- The hand end of a pipe clamp's screw: spun by the fingers to close the jaws, then tightened with a lever.
- Datum: the knob's inner face, which runs against a hardened washer 17 mm across.
- Screw: an 8.96 mm journal stands 9 mm into the knob, with a 3 mm cross hole 4.5 mm from the datum.
- Lever: flat bar, 10 wide and 8 thick, 125 long, with a 4.1 mm pivot hole 5 mm from its rounded end. It must stand in line with the screw and fold to either side.
- Torque 13 N m. If the lever is forced the wrong way with the clamp fully open, the screw also pulls the knob against its washer, with an estimated 5 kN.
- Gloved hands, spatter; 120 a year.

A knurled knob 24 mm across and 22 mm long suits gloved fingers, and turns easily from 6061 bar.

A 3 mm hardened pin, 20 mm long, fixes it to the journal. The pin bears on 5.5 mm of aluminium each side. At 13 N m that is about 54 MPa; under the 5 kN pull it is 5,000 / (2 x 5.5 x 3) = 152 MPa, still below the yield of 6061-T6. The pin takes that pull in double shear, so no thread can work loose.

The lever sits in an 8.2 mm slot across the full diameter, and the slot's walls carry the torque. Its pivot pin lies 17 mm from the inner face and the slot's floor at 11.7 mm. Folded either way, the lever's edge lands on that floor, which is its stop. Between floor and journal bore, 2.2 mm of solid metal remain.

Two depths each leave a gap. The journal stands 9 mm into a bore 9.5 mm deep; in a 9 mm bore cut slightly shallow, it would land before the cross holes line up. The lever's rounded end reaches 5 mm from its pivot, and the slot's floor lies 5.3 mm from it; at 5 mm, any small error would bind the lever as it folds. With this gap the lever folds about 1.4 degrees past square before it lands.

The part in CadQuery (millimetres):

```python
"""Clamp knob."""

import cadquery as cq

LEAD_IN = 0.4
TIGHT = -0.02
JOURNAL_D = 9
KNOB_D, KNOB_LENGTH, KNOB_BORE, KNOB_PIN, CROSS_PIN, CROSS_PIN_D = 24, 22, 9.5, 17, 4.5, 3  # the journal stands 9 into the bore
LEVER_WIDTH = 10
LEVER_THICK = 8
LEVER_GAP = 0.3  # from the lever's rounded end to the slot's floor


def cross_hole(z, d):
    return cq.Workplane("XZ", origin=(0, 0, z)).circle(d / 2).extrude(KNOB_D / 2, both=True)


r = KNOB_D / 2
bore_r = JOURNAL_D / 2
slot_floor = KNOB_PIN - LEVER_WIDTH / 2 - LEVER_GAP

knob = (  # knurled
    cq.Workplane("XZ")
    .polyline([
        (bore_r + LEAD_IN, 0),
        (r - 1, 0),
        (r, 1),
        (r, KNOB_LENGTH - 1),
        (r - 1, KNOB_LENGTH),
        (0, KNOB_LENGTH),
        (0, KNOB_BORE),
        (bore_r, KNOB_BORE),
        (bore_r, LEAD_IN),
    ])
    .close()
    .revolve(360, (0, 0, 0), (0, 1, 0))
)

slot = (
    cq.Workplane("XY", origin=(0, 0, slot_floor))
    .rect(KNOB_D, LEVER_THICK + 0.2)
    .extrude(KNOB_LENGTH - slot_floor)
)

result = (
    knob
    .cut(slot)
    .cut(cross_hole(KNOB_PIN, 4 + TIGHT))
    .cut(cross_hole(CROSS_PIN, CROSS_PIN_D + TIGHT))
)
```
